The right drive wheel of an indoor robot hangs on this trailing arm. Measure x outward from the robot's midline, y rearward from the axle, z from the floor, in mm.

- Gearmotor: face at x 206, body inboard; four M6 on a 94 circle about y 0, z 115; a 34 boss round its shaft at z 100.
- Tyre: 45 wide, centred at x 240.
- Pivot: a sleeve, 20 in diameter and 38 long, welded in at y −112, z 35, centred at x 208.5.
- Spring: 25 in diameter, standing at x 182, y 100, z 45.5, round a fixed 12 mm post.
- A flat bar, 40 wide, joins this arm to the left one under the motor: M5 at x 173 and 190, y ±10.
- The arm swings 5° each way.
- Loads: 235 N up at the tyre, 140 N of thrust, 98 N from the spring.
- 100 a year.

Motor, pivot and wheel all want an upright plate, while the spring and the bar want a level one. A single piece of 5 mm S235 gives both with one bend, and needs no welded bracket.

- The plate stands at x 206 to 211, which leaves 6.5 mm to the tyre for the motor's screw heads.
- The flange turns inward to x 166, wide enough for the whole spring. It runs from y −20, under the motor, to y 118, behind the spring.
- The bar's four M5 threads are cut in the flange. The tyre stands 31.5 mm outside the plate, so its 235 N twists the arm by 7.4 N·m. The bar and the long pivot sleeve resist that.
- The post passes through a slot of 13.5 × 17 mm, longer along y, since the flange shifts and tilts as the arm swings.

The sleeve is welded in a 20.2 mm hole, then the arm is powder-coated.

CAD program (build123d, mm):

```python
"""Right swing arm. Here x runs toward the robot's left, so the arm lies at negative x: outward is -x."""

import math
from build123d import *

WHEEL_D = 200
SHOULDER_X = 262
ELBOW_Z = 948
TILT_Z = 1390
SCREEN_Y, SCREEN_Z, SCREEN_LEAN = -142, 1120, 7
SCREEN_T = 22
CHASSIS_Z = 12
PLATE = 6
FLOOR = CHASSIS_Z + PLATE
AXLE_Z = WHEEL_D / 2
DRIVE_X, DRIVE_RISE, DRIVE_PCD = 206, 15, 94  # 80 mm gearhead: its face, its centre above the shaft, its bolt circle
CHEEK_T = 4
CHEEK_FOOT = 27
PIVOT_X, PIVOT_Y, PIVOT_Z = DRIVE_X + 2.5, -112, 35  # the arms trail from low pivots, so braking takes only 0.31 of its force off the tyres
ROLL_BAR_W = 40
ROLL_BAR_SCREWS = (173, 190)
SPRING_X = 182
SPRING_Y = 100
SPRING_Z = FLOOR + 27.5
CASTOR_D = 100
BATTERY = (166, 125, 175)
BATTERY_Y = 120
BATTERY_Z = FLOOR + 2
BATTERY_BACK, BATTERY_END, BATTERY_TOP = BATTERY_Y - BATTERY[1] / 2, BATTERY_Y + BATTERY[1] / 2, BATTERY_Z + BATTERY[2]
STRAP_X = 99
STRAP_Z = BATTERY_Z + 95
PAD = 5.4
BATTERY_LIP = 32
POST_H = 250
DECK_Z = FLOOR + POST_H
DECK_T = 8
DECK_TOP = DECK_Z + DECK_T
SCANNER_Z = 112
SCANNER_FEET = 65
TRAY_Y = 187
PANEL_Y = 261
PANEL_Z = 302
BOARD_Z = 336
TUBE = 25
TUBE_Y = 42
WEB_Y = TUBE_Y + TUBE / 2
WEB_T = 4
HAT_HALF = 54
SIDE_X = 142
NECK_Z = 1280
SHAFT_END = 61
YOKE_X, YOKE_HALF, YOKE_T = SIDE_X + SHAFT_END, 50, 4
FORK_HALF = 29
FORK_T = 3
FORK_RISE = 34
BIG, SMALL = (62, 60, 34, 14, 4, 24, 48, 3.5), (46, 40, 28, 7, 3, 22, 36, 2.5)
UPPER_Y = BIG[1] + BIG[3] - YOKE_HALF
SWIVEL_Z = ELBOW_Z + FORK_RISE
SWIVEL_L = 33
SWIVEL_TOP = SWIVEL_Z + SWIVEL_L + SMALL[1] + SMALL[3]
SWIVEL_T = 4
SWIVEL_SCREWS = (1081, 1099)
FACE_Y = -78
FACE_TOP = 1545
DISPLAY_Z = 1438
CLEAR = {3: 3.4, 4: 4.5, 5: 5.5, 6: 6.6, 8: 9}
X, Y, Z = Vector(1, 0, 0), Vector(0, 1, 0), Vector(0, 0, 1)
CUT = Mode.SUBTRACT


def sin(a):
    return math.sin(math.radians(a))


def cos(a):
    return math.cos(math.radians(a))


def frame(origin, axis=Z, x_dir=None):
    """A place with its own z along axis."""
    return Plane(origin, x_dir or (Y if abs(Vector(axis).X) > 0.9 else X if Vector(axis).X == 0 else Z.cross(Vector(axis))), axis).location


def circle_of(pcd, count=4, start=45):
    return [(pcd / 2 * cos(start + 360 * k / count), pcd / 2 * sin(start + 360 * k / count)) for k in range(count)]


def both_sides(half):
    """A half outline and its mirror image about x = 0."""
    return [*half, *[(-p[0], *p[1:]) for p in reversed(half) if p[0]]]


def outline(points):
    """A face through corners (x, y) or (x, y, radius)."""
    at, bends = [Vector(*p[:2]) for p in points], []
    for k, p in enumerate(points):
        a, b = (at[k - 1] - at[k]).normalized(), (at[(k + 1) % len(at)] - at[k]).normalized()
        half, r = math.acos(max(-1, min(1, a.dot(b)))) / 2, p[2] if len(p) > 2 else 0
        bends.append((at[k] + a * r / math.tan(half), at[k] + (a + b).normalized() * r * (1 / math.sin(half) - 1), at[k] + b * r / math.tan(half)) if r else (at[k],) * 3)
    edges = []
    for (a, m, b), (c, _, _) in zip(bends, bends[1:] + bends[:1]):
        if (a - b).length > 1e-6:
            edges.append(Edge.make_three_point_arc(a, m, b))
        if (b - c).length > 1e-6:
            edges.append(Edge.make_line(b, c))
    face = Face(Wire(edges))
    return face if face.normal_at().Z > 0 else -face


def strip(points, width, radius=0):
    """A band of even width along a centre line; radius is the inside one at corners that have none of their own."""
    at, sides = [Vector(*p[:2]) for p in points], ([], [])
    for k, p in enumerate(at):
        a, b = (at[max(k, 1)] - at[max(k, 1) - 1]).normalized(), (at[min(k + 1, len(at) - 1)] - at[min(k + 1, len(at) - 1) - 1]).normalized()
        mitre, turn = Z.cross(a + b) / (1 + a.dot(b)), a.cross(b).Z
        r = points[k][2] if len(points[k]) > 2 else radius + width / 2
        for side, way in zip(sides, (1, -1)):
            q = p + mitre * way * width / 2
            side.append((q.X, q.Y, r - way * math.copysign(width / 2, turn) if abs(turn) > 1e-9 else 0))
    return outline(sides[0] + sides[1][::-1])


def prism(face, plane=Plane.XZ, start=-500, end=500):
    return Solid.extrude(plane.offset(start) * face, plane.z_dir * (end - start))


def block(x0, x1, y0, y1, z0, z1):
    return Solid.make_box(abs(x1 - x0), abs(y1 - y0), abs(z1 - z0), Plane((min(x0, x1), min(y0, y1), min(z0, z1))))


def rod(d, start, end):
    way = Vector(end) - Vector(start)
    return Solid.make_cylinder(d / 2, way.length, Plane(start, z_dir=way))


def holes(d, points, plane=Plane.XY, start=-400, end=400):
    """Cuts holes square to the plane in the piece that is being built."""
    add([rod(d, plane.from_local_coords((*p, start)), plane.from_local_coords((*p, end))) for p in points], mode=CUT)


def rounded(w, h, r, x=0, y=0):
    return outline([(x + i * w / 2, y + j * h / 2, r) for i, j in ((-1, -1), (1, -1), (1, 1), (-1, 1))])


SCREEN_AT = frame((0, SCREEN_Y, SCREEN_Z), (0, -cos(SCREEN_LEAN), sin(SCREEN_LEAN)))
ROLL_BAR_SPOTS = [(x, j * ROLL_BAR_W / 4) for x in ROLL_BAR_SCREWS for j in (-1, 1)]
DRIVE_SPOTS = [(y, AXLE_Z + DRIVE_RISE + z) for y, z in circle_of(DRIVE_PCD)]
FOLDS = {
    **{f"{hand} swing arm": (Plane.XZ, [(i * PIVOT_X, 170), (i * PIVOT_X, SPRING_Z - 2.5), (i * (SPRING_X - 16), SPRING_Z - 2.5)], 5, 6) for hand, i in (("left", 1), ("right", -1))},
    "axle cheek": (Plane.XZ, [(CHEEK_T / 2, CASTOR_D / 2 - FLOOR + 12), (CHEEK_T / 2, CHEEK_T / 2), (CHEEK_FOOT, CHEEK_T / 2)], CHEEK_T, 4),
    "battery tray": (Plane.YZ, [(BATTERY_END, FLOOR + 1), (BATTERY_BACK - 1, FLOOR + 1), (BATTERY_BACK - 1, BATTERY_TOP + PAD + 1), (BATTERY_BACK + BATTERY_LIP, BATTERY_TOP + PAD + 1)], 2, 2),
    "battery strap": (Plane.XY.offset(STRAP_Z), both_sides([(STRAP_X + 7, BATTERY_BACK + 1), (BATTERY[0] / 2 + PAD + 1, BATTERY_BACK + 1), (BATTERY[0] / 2 + PAD + 1, BATTERY_END + PAD + 1)]), 2, 2),
    "scanner bracket": (Plane.XZ, both_sides([(SCANNER_FEET + 9, 1), (SCANNER_FEET - 12, 1), (SCANNER_FEET - 12, SCANNER_Z - FLOOR - 1)]), 2, 2),
    "board tray": (Plane.YZ, [(TRAY_Y, BOARD_Z + 54), (TRAY_Y, DECK_TOP + 1), (PANEL_Y, DECK_TOP + 1), (PANEL_Y, PANEL_Z + 24)], 2, 2),
    "shoulder yoke": (Plane.XY, [(SHOULDER_X + 26, -YOKE_HALF - 2), (YOKE_X + 2, -YOKE_HALF - 2), (YOKE_X + 2, YOKE_HALF + 2), (SHOULDER_X + 26, YOKE_HALF + 2)], YOKE_T, 4),
    "swivel bracket": (Plane.YZ, [(-25, SWIVEL_TOP + SWIVEL_T / 2), (UPPER_Y - SWIVEL_T / 2, SWIVEL_TOP + SWIVEL_T / 2), (UPPER_Y - SWIVEL_T / 2, SWIVEL_SCREWS[1] + 8)], SWIVEL_T, 4),
    "elbow fork": (Plane.YZ, both_sides([(FORK_HALF + 1.5, -17), (FORK_HALF + 1.5, FORK_RISE - 1.5)]), FORK_T, 3),
    "head yoke": (Plane.XZ, both_sides([(FORK_HALF + 1.5, TILT_Z + 20), (FORK_HALF + 1.5, NECK_Z + SHAFT_END + 1.5)]), FORK_T, 3),
    "face bracket": (Plane.YZ, [(FACE_Y + 1, DISPLAY_Z - 27), (FACE_Y + 1, FACE_TOP + 1), (18, FACE_TOP + 1)], 2, 2),
}
HAT_ENDS = [(SCREEN_AT * Pos(0, i * HAT_HALF, -SCREEN_T - 1)).position for i in (-1, 1)]
HAT_Y, HAT_Z = -WEB_Y - WEB_T - 1, (HAT_ENDS[0].Z + HAT_ENDS[1].Z) / 2
FOLDS["screen bracket"] = (Plane.YZ, [(HAT_Y, HAT_Z - 82), (HAT_Y, HAT_ENDS[0].Z), *[(p.Y, p.Z) for p in HAT_ENDS], (HAT_Y, HAT_ENDS[1].Z), (HAT_Y, HAT_Z + 82)], 2, 2)


def folded(name, start, end):
    plane, line, thickness, radius = FOLDS[name]
    return prism(strip(line, thickness, radius), plane, start, end)


def make_left_swing_arm():
    """Its flange takes the roll bar under the motor, and the spring behind it."""
    bend, tab, toe = SPRING_Z + 6, (-ROLL_BAR_W / 2, SPRING_Y + 18), PIVOT_Z - 15
    with BuildPart() as part:
        with BuildSketch(Plane.YZ.offset(DRIVE_X)):
            add(outline([(PIVOT_Y - 16, toe, 15), (PIVOT_Y + 8, toe, 15), (-44, bend + 4, 8), (tab[0], bend + 4), (tab[0], bend), (tab[1], bend), (tab[1], bend + 18, 8), (58, 100, 30),
                         (46, 159, 12), (-46, 159, 12), (-58, 96, 30), (PIVOT_Y - 16, PIVOT_Z + 9, 15)]))
        extrude(amount=5)
        add(folded("left swing arm", -tab[1], -tab[0]) & block(0, 300, -300, 300, 0, bend))
        add(prism(rounded(13.5, 17, 6.7, SPRING_X, SPRING_Y), Plane.XY), mode=CUT)
        holes(5, ROLL_BAR_SPOTS, end=bend)
        holes(20.2, [(PIVOT_Y, PIVOT_Z)], Plane.YZ)
        holes(34.4, [(0, AXLE_Z)], Plane.YZ)
        holes(CLEAR[6], DRIVE_SPOTS, Plane.YZ)
    return part.part


piece = make_left_swing_arm()

with BuildPart() as part:
    add(piece)
    mirror(about=Plane.YZ, mode=Mode.REPLACE)

result = part.part
```
